The thirteen tanks of a plating line stand in a row at 2480 mm pitch, and a header along them supplies each with 40 m³/h of air from a 6 bar works supply, through a 16 mm steel tube that rises from it. It lies on brackets every 1920 mm, every third with a clip for 32 mm pipe, the first clip 1760 mm from the header's start, and joins a 32 mm steel return bend at one end and a cap at the other. It starts at the cap, 1040 mm before the middle of the first tank, and each branch rises 700 mm before the middle of its tank. The supply reaches the bend through 37 m of the same tube, and each tank needs 0.2 bar behind its throttle valve. Tanks are placed on site and may stand a little off their drawn positions, the air is acid, and ten lines a year are built, with different numbers of tanks.

Because the number of tanks changes from line to line, I make the header from equal lengths, one to a tank: 2480 mm, butt-welded end to end. The tenth weld from the cap, at 24,800 mm, comes to lie on a bracket with a clip (1760 + 12 × 1920). A bead only 1 mm high would hold the pipe off the bracket and keep the 32 mm clip from seating, so I have this weld ground flush all round, and painted, before the run is laid down.

The tube is 32 × 2.5 mm S235, to suit bend, cap and clips. At 6 bar the wall sees only 0.6 × 27 / (2 × 2.5) = 3.2 MPa. Steel also fails safely, while a plastic pipe full of compressed air can burst into pieces.

The length next to the return bend carries air for all thirteen tanks: 520 m³/h, or 74 m³/h at 6 bar, which is at least 36 m/s in the 27 mm bore. That is fast and costs pressure along the run. The supply pipe's 37 m, 3 m for bends, and the header, which counts as 12 m because its flow falls from tank to tank, make 52 m. With a friction factor of 0.025 and air of 8.3 kg/m³, the square of the absolute pressure falls by 7 × 0.025 × 52 / 0.027 × 8.3 × 36² / 100,000 = 36 bar², from 49 to 13. That leaves 3.6 bar absolute at the cap, or 2.6 bar on the gauge, where 0.2 bar is needed, so the bore is enough for thirteen tanks. With fifteen the fall would be 55 bar², more than there is, so a line that long needs a wider tube.

Each length has one 16 mm hole, through the upper wall only, drawn 1040 − 700 = 340 mm from its start, the end towards the cap. It is marked off from the tank and drilled once the run is welded, so errors in tank position do not strain the branch. Paint protects the outside.

The model, in CadQuery:

```python
"""Air header."""

import cadquery as cq

RAIL_L = 6000
RAILS = 6
RAIL_START = -1000
RAIL_END = RAIL_START + RAILS * RAIL_L
LINE_MID = (RAIL_START + RAIL_END) / 2
TANKS = 13
STATION_PITCH = 790
CROSS_RIM_W = 100
RIM_L, RIM_GAP = 3 * STATION_PITCH + CROSS_RIM_W, 10  # a tank grows 7.4 mm in 20 K
TANK_PITCH = RIM_L + RIM_GAP
TANK_YS = [LINE_MID + (k - TANKS // 2) * TANK_PITCH for k in range(TANKS)]
PIPE_L = TANK_PITCH
AIR_D = 32
AIR_WALL = 2.5
AIR_JOINT_Y = 1080
BRANCH_D = 16
BRANCH_Y = -700


def branched_pipe(tube_d, wall, d, z):
    """One tank's length of a run. The hole for its branch is marked off from the tank and drilled once the run is welded; Z leads away from the cap, and Y points down."""
    pipe = cq.Workplane("XY").circle(tube_d / 2).circle(tube_d / 2 - wall).extrude(PIPE_L)
    branch = cq.Workplane("XZ", origin=(0, 0, z)).circle(d / 2).extrude(tube_d)
    return pipe.cut(branch)


AIR_BRANCH = (AIR_D, AIR_WALL, BRANCH_D, TANK_YS[0] + BRANCH_Y - AIR_JOINT_Y)

# The tenth weld from the cap lies in a clip: grind it flush all round and paint it before the run is laid down.
result = branched_pipe(*AIR_BRANCH)
```
